We need the floor that carries a camera drone's lithium packs inside its glass-filled nylon belly tub. 1,000 a year.

Datum: z = 0 on the flat roof of a channel that crosses the tub at y = 0; x sideways, y to the rear.

- Packs: up to three, each 140 x 42 x 37 mm and 485 g, with long edges rounded to a 3 mm radius, side by side at x = -44, 0 and 44, centred on y = 0. They slide in from the rear. A soft pad above has its free underside at z = 37 and may be squeezed 3 mm. A 4 mm foam buffer goes ahead of the packs.
- Supports: the channel roof, and four bosses at (±56, ±82) with tops at z = -5.6, each taking an M3 screw.
- Screw heads 6 mm across and 0.8 high stand on the roof at (±43.5, ±16.5).
- Leads drop ahead of y = -76 within x = ±40.
- Room: 135 mm wide, rear limit y = 92.

Landing is 2 g, 29 N in all. -10 to 50 °C. A pack may overheat.

A pack fault must not feed on its own floor, so I use flame-retardant glass-filled nylon. It also swells and expands much as the nylon tub does. Moulding gives floor, rails and feet in one shot.

The floor is 2 mm thick and lies on the channel roof. Packs then stand at z = 2 and squeeze the pad by 2 mm. Four hollow feet reach down 5.6 mm to the bosses, with 2 mm of material under each screw head. Shallow recesses, 0.85 mm deep, clear the heads on the roof.

Outer rails and a front wall, 10 mm high, hold the group. Between lanes a 1.5 mm rib is enough, because it passes under the packs' rounded edges. At the rear each pack drops behind a 1 mm sill with 30° ramps, so it slides in but doesn't creep out.

Nine windows save material. At the front only two ears run out to the bosses, which leaves the middle open for the leads.

The model, in CadQuery:

```python
"""Battery tray. The brief's z = 0, the channel roof, is at z = TRAY_Z = -66.4 here; x and y are the same."""

import math
import cadquery as cq

CLEAR = {2: 2.4, 2.5: 2.9, 3: 3.4, 4: 4.5}
WALL = 1.6
CHANNEL_TOP = -68
POSTS = [(x, y) for y in (-82, 82) for x in (-56, 56)]
POST_BOSS = -72
TRAY_Z, TRAY_T, LANE, RAIL_H, PACK = CHANNEL_TOP + WALL, 2, 44, 10, (42, 140, 37)
LANE_RIB_H = 1.5
BAY_FRONT = -73
PACK_SILL = 1
SILL_RAMP = 30
TRAY_WINDOW_W, TRAY_WINDOW_R, TRAY_WINDOWS = 29, 3, ((-46, 46), (0, 20), (46, 46))  # middle and length of the windows in each lane
BLOCK_X = 33
BLOCK_L = 21
WING_SCREW_Y = 16.5


def both_sides(points):
    """A closed outline from its right half."""
    return [*points, *[(-x, y) for x, y in points[::-1] if x]]


def pin(x, y, z0, z1, d, draft=1.0):
    """A drafted boss or core pin: d across at z0, narrower toward z1."""
    height = abs(z1 - z0)
    return cq.Solid.makeCone(d / 2, d / 2 - height * math.tan(math.radians(draft)), height, cq.Vector(x, y, z0), cq.Vector(0, 0, z1 - z0))


def rib(x, y, z0, z1, width, length, draft=0.6):
    """A drafted block: width by length at z0, narrower toward z1."""
    less = 2 * abs(z1 - z0) * math.tan(math.radians(draft))
    return (
        cq.Workplane("XY", origin=(x, y, z0))
        .rect(width, length)
        .workplane(offset=z1 - z0)
        .rect(width - less, length - less)
        .loft(ruled=True)
    )


def wing_screws():
    return [(side * (BLOCK_X + BLOCK_L / 2), y) for side in (1, -1) for y in (-WING_SCREW_Y, WING_SCREW_Y)]


# Three lanes for packs, in flame-retardant nylon that grows like the tub; its glass keeps creep under the boss screws low
top, half = TRAY_Z + TRAY_T, 1.5 * LANE + 0.8
tray = (
    cq.Workplane("XY", origin=(0, 0, TRAY_Z))
    .polyline(both_sides([(42, BAY_FRONT - 2), (50, -90), (58, -90), (half - 3, -86), (half, BAY_FRONT - 3), (half, 76), (half - 3, 88), (58, 90)]))
    .close()
    .extrude(TRAY_T)
)
for x in (-1.5, 1.5):
    tray = tray.union(rib(x * LANE, 0, top, top + RAIL_H, 1.5, -2 * BAY_FRONT + 2))
for x in (-0.5, 0.5):  # low: they pass under the packs' round edges
    tray = tray.union(rib(x * LANE, 0, top, top + LANE_RIB_H, 1.5, -2 * BAY_FRONT + 2))
tray = tray.union(rib(0, BAY_FRONT - 0.75, top, top + RAIL_H, 3 * LANE, 1.5))
for x in (-LANE, 0, LANE):  # ramped sills that the packs drop behind
    tray = tray.union(rib(x, PACK[1] / 2 + 2.3, top, top + PACK_SILL, 30, 4.4, 90 - SILL_RAMP))

for x, y in POSTS:
    tray = (
        tray.union(cq.Workplane(obj=pin(x, y, TRAY_Z, POST_BOSS, 10.6, 2)))
        .cut(cq.Workplane(obj=pin(x, y, top, POST_BOSS + TRAY_T, 7.2, 2)))
        .cut(cq.Workplane(obj=pin(x, y, POST_BOSS, POST_BOSS + TRAY_T, CLEAR[3])))
    )
for x, y in wing_screws():
    tray = tray.cut(cq.Workplane(obj=pin(x, y, TRAY_Z, TRAY_Z + 0.85, 7, 3)))

for y, length in TRAY_WINDOWS:
    outline = cq.Sketch().rect(TRAY_WINDOW_W, length).vertices().fillet(TRAY_WINDOW_R)
    window = cq.Workplane("XY", origin=(0, y, TRAY_Z)).placeSketch(outline).extrude(TRAY_T, taper=1)
    for x in (-LANE, 0, LANE):
        tray = tray.cut(window.translate((x, 0, 0)))

result = tray
```
